Five powder feeders stand in a row at 135 mm pitch, and one guard must keep spilt powder and hands off the feed tubes and moving rods in front of them; it has to come off with the feeders, and the 120 mm wide hoppers above them, in place. Measured from each feed tube's axis and forward from the hopper's axis, the feeder bodies' front faces are 30 mm forward and reach from 29 mm below to 24 mm above; an 18 mm tube emerges from each face and a 10 mm sliding plunger beside it, 35 mm to the tube's left, and each face has an M4 thread 15 mm to the right and 20 mm below. Shutters 22 mm high slide on the tubes and come back to 230 mm forward, with a nut behind each that reaches 227 mm. The machine runs at 20 a year.

A single folded sheet can span all five feeders, so I use 1 mm stainless 304, laser cut with three flat faces and two bends. It wipes clean and needs no paint that could flake into powder.

It is 640 mm long, which covers the outermost plunger by 10 mm. The rear flange lies on the feeder bodies and is held by five M4 screws. The top is level with the bodies and runs forward to 205.5 mm, 21 mm short of the shutters' nuts.

A front lip 11 mm deep stiffens the free edge. It ends 13 mm above the tubes' axis, 2 mm higher than the shutters' tops.

Against hands the hood guards from above only, and no farther forward than its lip: the shutters, the rods' front ends and the last 80 mm of the tubes stand bare in front of it. It is open underneath and below the lip, and the gaps of nearly 90 mm between each tube and the next feeder's rod let a hand in. What keeps hands off the moving rods there is the cabinet's doors: nothing moves until they are shut and locked, so their locks must never be bypassed to watch the feeders run. No change to the hood alone cures this: a deeper lip would still leave the shutters bare in front of it, and there is no room for a floor, because the rim of the test tube being filled stands only 4 mm below them. The lead engineer must choose: accept the locked doors as the guard against hands, or have the whole feeder row stand higher, which makes room for a separate floor but lets the powder fall farther.

Tubes and plungers pass through slots in the rear flange, open at the bottom, with 1 mm of room each side. With the screws out, the hood draws forward from under the hoppers and then lifts off, with nothing else dismantled.

CAD program (CadQuery, mm):

```python
"""Feeder hood."""

import cadquery as cq

HOPPERS = 5
HOPPER_PITCH = 135
HOPPER_X = tuple((k - (HOPPERS - 1) / 2) * HOPPER_PITCH for k in range(HOPPERS))
FEEDER_W = 44
FEEDER_Y = (-30, 50)
FEEDER_Z = (-29, 24)
HOOD_SCREW_Z = -20
FEED_TUBE_D = 18
SHUTTER_D = 22
SOLENOID = (26, 50, 30)
PLUNGER_D = 10
ROD_X = -(FEEDER_W + SOLENOID[0]) / 2
HOOD_L, HOOD_FRONT, HOOD_T, HOOD_SCREW_X = 640, -205, 1, 15
CLEARANCE = {3: 3.4, 4: 4.5, 5: 5.5, 6: 6.6, 8: 9}

HOOD_SCREWS = [x + HOOD_SCREW_X for x in HOPPER_X]

# The outer faces of the sheet
t, back, top = HOOD_T, FEEDER_Y[0], FEEDER_Z[1]
front = HOOD_FRONT - t / 2
bottom, lip = FEEDER_Z[0] + 2, SHUTTER_D / 2 + 2

# The bends are square, with an inside radius of t
piece = (
    cq.Workplane("YZ")
    .moveTo(back, bottom)
    .lineTo(back, top - 2 * t)
    .tangentArcPoint((-2 * t, 2 * t))
    .lineTo(front + 2 * t, top)
    .tangentArcPoint((-2 * t, -2 * t))
    .lineTo(front, lip)
    .lineTo(front + t, lip)
    .lineTo(front + t, top - 2 * t)
    .tangentArcPoint((t, t))
    .lineTo(back - 2 * t, top - t)
    .tangentArcPoint((t, -t))
    .lineTo(back - t, bottom)
    .close()
    .extrude(HOOD_L / 2, both=True)
)

rear = cq.Workplane("XZ", origin=(0, back, 0))
for shift, d in ((0, FEED_TUBE_D), (ROD_X, PLUNGER_D)):
    piece = piece.cut(
        rear.pushPoints([(x + shift, FEEDER_Z[0]) for x in HOPPER_X])
        .slot2D(-2 * FEEDER_Z[0] + d + 2, d + 2, 90)
        .extrude(t)
    )
piece = piece.cut(
    rear.pushPoints([(x, HOOD_SCREW_Z) for x in HOOD_SCREWS])
    .circle(CLEARANCE[4] / 2)
    .extrude(t)
)

result = piece
```
